On a pen plotter the servo lead follows two braided sleeves that arch freely through the air. Three of the four sleeve ends need a small upright anchor on a flat plate.

- Inside each sleeve runs a springy nylon tube, 3 mm outside, which holds the arch up. Its end must be held upright but pull out for service.
- The braid, nominally 7 or 9 mm, is drawn down over the anchor together with three 1.2 mm wires, and held by up to three ties, each 2 mm wide.
- Fixing is by one M3 x 16 screw from below, through plates 6 or 8 mm thick. The same anchor serves both.
- It is in plain view, indoors. 1,200 a year.

A plain round post does this, and 1,200 small round pieces a year are bar work: white acetal rod, turned from both ends.

The diameter is 7 mm, so the smaller braid fits without bunching and the larger one is drawn in by the ties. At 18 mm high it has room for three ties one above another.

From the top comes a socket 3.1 mm wide and 7 deep, an easy push fit for the 3 mm tube, with 1.95 mm of wall round it. From below, an M3 thread runs the remaining 11 mm. The M3 x 16 screw enters 10 mm through the thin plate and 8 through the thick one, so it never reaches the tube. Both ends have a 0.3 mm chamfer, over which the braid slides without snagging.

CAD program (CadQuery, mm):

```python
"""Sleeve post."""

import cadquery as cq

LEAD_IN = 0.3
POST_D = 7  # inside the sleeve
POST_H = 18
POST_THREAD = 3  # for a screw from under the plate
POST_SOCKET = (3.1, 7)  # width and depth; takes the end of the nylon tube

wide, deep = POST_SOCKET
post = (
    cq.Workplane("XY")
    .circle(POST_D / 2)
    .extrude(POST_H)
    .edges("%CIRCLE")
    .chamfer(LEAD_IN)
    .faces(">Z")
    .workplane()
    .hole(wide, deep)
    .faces(">Z")
    .workplane(offset=-deep)
    .cskHole(POST_THREAD, wide, 118)
)

result = post
```
